Two small M3 terminals of an alternator are mounted on its heat sink, which is live at battery voltage. Each needs a part that insulates its screw from the sink and holds the screw's head, since no spanner reaches it once the sink is fitted.

- Sink: a plate 4 mm thick with a square hole, 5.9 mm wide at the underside and 5.6 mm at the top.
- Screw: M3, put in from below. The head is 5.5 mm across flats and 2 mm high.
- Above the plate, a separate insulating washer, 10 mm across, takes the nut's pressure. The nut must clamp the plate firmly.
- At least 1 mm of insulation or air between screw and sink.
- Room below the plate: 13 mm across, beside the cooling fins, and 13 mm down to the earthed housing.
- The sink reaches an estimated 150 °C. Dust and spray get in.
- 40,000 a year, two per alternator.

Insulation that stays clamped at 150 °C rules out common plastics. Glass-filled PPS keeps much of its stiffness there, and moulding suits 40,000 a year.

A square spigot, 5.6 mm wide, sits in the sink's hole and stops the bush turning. A hexagon pocket below stops the screw turning in the bush, so the nuts can be tightened from above alone. The spigot is 3.7 mm long in a 4 mm plate. It stays 0.3 mm below the top, and the nut therefore clamps the plate and not the spigot.

The body is 10 mm across and 4.5 mm high. Its 2 mm floor separates the head from the sink, and the head lies 0.5 mm inside the pocket's mouth. About 1.6 mm of wall remains at the pocket's corners.

The bore is 3.2 mm at its narrowest, which leaves just over 1 mm of plastic in the spigot's sides. It widens by 1° both ways from there, so a core pin from each end draws out freely.

The part in OpenSCAD (millimetres):

```openscad
// Terminal bush. Its square spigot sits in the sink, and its pocket holds the head of a small stud.

$fn = 96;
eps = 0.01;

CLEAR = 3.2;        // M3
CAST_EDGE = 0.8;
TERMINAL_BUSH_D = 10;
TERMINAL_SQUARE = 5.6;
TERMINAL_FLOOR = 2;
PLATE_T = 4;
SLIP = 0.1;
HEX_AF = 5.5;       // M3
BOLT_HEAD_H = 2;    // M3

bore = CLEAR / 2;
mouth = -TERMINAL_FLOOR - BOLT_HEAD_H - 0.5;

function lean(height, angle) = height * tan(angle);

// A square prism with rounded corners that narrows from z = 0 to z = height.
module spigot(side, height, angle) {
    p = side / 2 - CAST_EDGE;
    hull()
        for (x = [-p, p], y = [-p, p])
            translate([x, y, -eps])
                cylinder(h = height + eps,
                         r1 = CAST_EDGE + lean(eps, angle),
                         r2 = CAST_EDGE - lean(height, angle));
}

// Takes the head of a bolt and keeps it from turning.
module hex_pocket(floor_z, mouth_z) {
    flat = HEX_AF / 2 + SLIP / 2;
    depth = floor_z - mouth_z + eps;
    translate([0, 0, mouth_z - eps])
        cylinder(h = depth,
                 r1 = (flat + lean(depth, 2)) / cos(30),
                 r2 = flat / cos(30),
                 $fn = 6);
}

difference() {
    union() {
        translate([0, 0, mouth])
            cylinder(h = -mouth,
                     r1 = TERMINAL_BUSH_D / 2 + lean(mouth, 1),
                     r2 = TERMINAL_BUSH_D / 2);
        spigot(TERMINAL_SQUARE, PLATE_T - 0.3, 1);
    }
    hex_pocket(-TERMINAL_FLOOR, mouth);
    rotate_extrude()
        polygon([
            [0, mouth],
            [bore + lean(-mouth, 1), mouth],
            [bore, 0],
            [bore + lean(PLATE_T, 1), PLATE_T],
            [0, PLATE_T]
        ]);
}
```
